A lidar on a delivery robot's roof needs a firm base under the 1.5 mm aluminium skin it stands on. Two upright roof ribs, 120 mm apart between their faces, can carry that base. From the lidar's axis, its 1/4-20 thread is in the middle, 7.1 mm deep, and two holes for 4 mm dowels, 5.5 mm deep, lie 44.45 mm to each side toward the ribs. The screw is 15.9 mm long and has a 2 mm sealing washer under its head. An inertial unit hangs below on two M4 screws 44 mm apart, and must keep its angle to the lidar. A hand may push the lidar with 200 N at 72 mm above the skin. 20 a year are built, for outdoor use.

Both sensors need one stiff reference, so the base is a single piece of 6061 flat bar, sawn to 120 x 100 x 6 mm. It fits between the ribs and is welded to them.

The thickness suits the screw: 15.9 less 2 for the washer, 6 for the plate and 1.5 for the skin leaves 6.4 mm in the lidar's 7.1 mm thread. The push gives 200 N x 72 mm = 14.4 N m. Half goes to each rib, and across the section at the middle hole that is about 13 MPa.

The middle hole is 6.6 mm. The dowel holes are 3.98 mm, so 4 mm dowels press in and stay. The inertial unit's M4 threads are 28 mm off the middle, clear of the lidar's screw. All holes are drilled after welding, and the dowel holes then reamed to size, so heat can't shift the dowels' spacing.

The model, in CadQuery:

```python
"""Lidar plate."""

import cadquery as cq

SIDES = (-1, 1)  # rear, front
CLEAR = {3: 3.4, 4: 4.5, 5: 5.5, 6: 6.6, 8: 9}  # clearance holes by thread
RIB_X = 60
LIDAR_DOWEL = 44.45
LIDAR_PLATE = (2 * RIB_X, 100, 6)
DOWEL_HOLE = 3.98
IMU_Y = 28
IMU_PITCH = 44

result = (
    cq.Workplane("XY")
    .box(*LIDAR_PLATE, centered=(True, True, False))
    .faces(">Z")
    .workplane(origin=(0, 0, 0))
    .hole(CLEAR[6])
    .pushPoints([(s * LIDAR_DOWEL, 0) for s in SIDES])
    .hole(DOWEL_HOLE)
    .pushPoints([(s * IMU_PITCH / 2, IMU_Y) for s in SIDES])
    .hole(4)
)
```
